This panel closes the left third of a handler's cabinet, front and end, and comes off sideways for service with the stacker heads still in place above. Measured from the cabinet's left end and up from the bench, two posts offer M4 threads at x = 19 and 412, z = 115, 215 and 315; the next panel begins at x = 431.9, the base's top is at z = 23, the heads' underside is at z = 411, and the cabinet is 65 mm deep. Mains parts at 230 V stand behind the panel, and the post at x = 19 is wired to earth. A regulator at x = 295.5, z = 372 is set by hand from the front, behind a lid with a 53.6 mm collar. The robot's tongue, between z = 24.5 and 29, passes under the panel as far left as x = 82, and its arm sweeps 3.2 mm and, below z = 101, its carriage runs 3 mm in front of the face; the panel is wiped with 70% ethanol, and 60 a year are made.

Front and end are one sheet of 2 mm aluminium 5052-H32, laser-cut and bent once, so there is no seam at the visible corner. The end wing runs back 65 mm and has no return at its rear edge, so the panel slides off to the left. Gaps of 0.5 mm to the base and to the heads let it move.

The lower edge lies at z = 33, which leaves 4 mm above the robot's tongue. Over the last 21 mm at the left, beyond the tongue's reach, the panel comes down to z = 23.5 and closes the slot.

The face is flat, since the arm passes 3.2 mm and the carriage 3 mm in front of it. Six 4.5 mm holes take the M4 screws; the nearest begin 12.75 mm from the bend, so bending does not distort them. The screws are button heads, ISO 7380, which stand 2.2 mm proud and leave the arm 1 mm; it would strike the 4 mm head of a cap screw. The carriage passes below them. A 54 mm hole gives fingers access to the regulator and takes the lid's collar. Below z = 94 the right edge steps back 2 mm. Powder coat stands up to the wiping. On the back it is masked off in a strip 24 mm wide over the post at x = 19, whose front is left bare too, so that the screws press metal on metal there and earth the panel.

The part in OpenSCAD (millimetres):

```openscad
// Left panel. end: -1 or 1 for the panel that wraps round that end of the cabinet. The panels slide out sideways for service.
// x = 0 is the panel's middle, 215.5 mm from the cabinet's left end; y is the height above the bench;
// z points forward, from the panel's back at 0 to its face at 2.

$fn = 96;

LENGTH = 1295;
BACK = 65;
SECTION = 432;
DECK = 23;
TOP = 411;
PANEL_T = 2;
BEND_R = 2;
SLOT_H = 10;
SLIT_TOP = 94;
PANEL_SCREW_Z = [115, 215, 315];
UPRIGHT_X = 196.5;
PANEL_GAP = 0.5;
LID_X = 80;
LID_Z = 372;
LID_HOLE = 54;
CLEAR = 4.5;  // M4
eps = 0.01;

end = -1;

edge = SECTION / 2 - 0.4;
outer = LENGTH / 2 - SECTION;
low = DECK + SLOT_H;
deck = DECK + PANEL_GAP;
top = TOP - PANEL_GAP;

seam = [[edge - 2, low], [edge - 2, SLIT_TOP], [edge, SLIT_TOP + 2], [edge, top]];
toe = [
    [outer - 29, low],
    [outer - 21, deck],
    [outer - PANEL_T - BEND_R, deck],
    [outer - PANEL_T - BEND_R, top]
];

// The points of an arc about c, from angle a to angle b.
function arc(c, r, a, b, n = $fn / 4) =
    [for (i = [0:n]) c + r * [cos(a + (b - a) * i / n), sin(a + (b - a) * i / n)]];

// The other side's outline, from the top down.
function opposite(side) =
    [for (i = [len(side) - 1:-1:0]) [-side[i][0], side[i][1]]];

module drill(x, y, d) {
    translate([x, y, -eps])
        cylinder(d = d, h = PANEL_T + 2 * eps);
}

module face() {
    linear_extrude(PANEL_T)
        polygon(concat(end > 0 ? toe : seam, opposite(end < 0 ? toe : seam)));
}

// The bend and the side that runs back from it.
module wing() {
    x0 = outer - 10;
    x1 = outer - PANEL_T;
    z = PANEL_T - BACK;
    bend = [x1 - BEND_R, -BEND_R];

    translate([0, top, 0])
        rotate([90, 0, 0])
            linear_extrude(top - deck)
                polygon(concat(
                    [[x0, PANEL_T]],
                    arc(bend, PANEL_T + BEND_R, 90, 0),
                    [[outer, z], [x1, z]],
                    arc(bend, BEND_R, 0, 90),
                    [[x0, 0]]
                ));
}

difference() {
    union() {
        face();
        if (end > 0) wing();
        if (end < 0) mirror([1, 0, 0]) wing();
    }
    for (s = [1, -1], z = PANEL_SCREW_Z)
        drill(s * UPRIGHT_X, z, CLEAR);
    drill(LID_X, LID_Z, LID_HOLE);
}
```
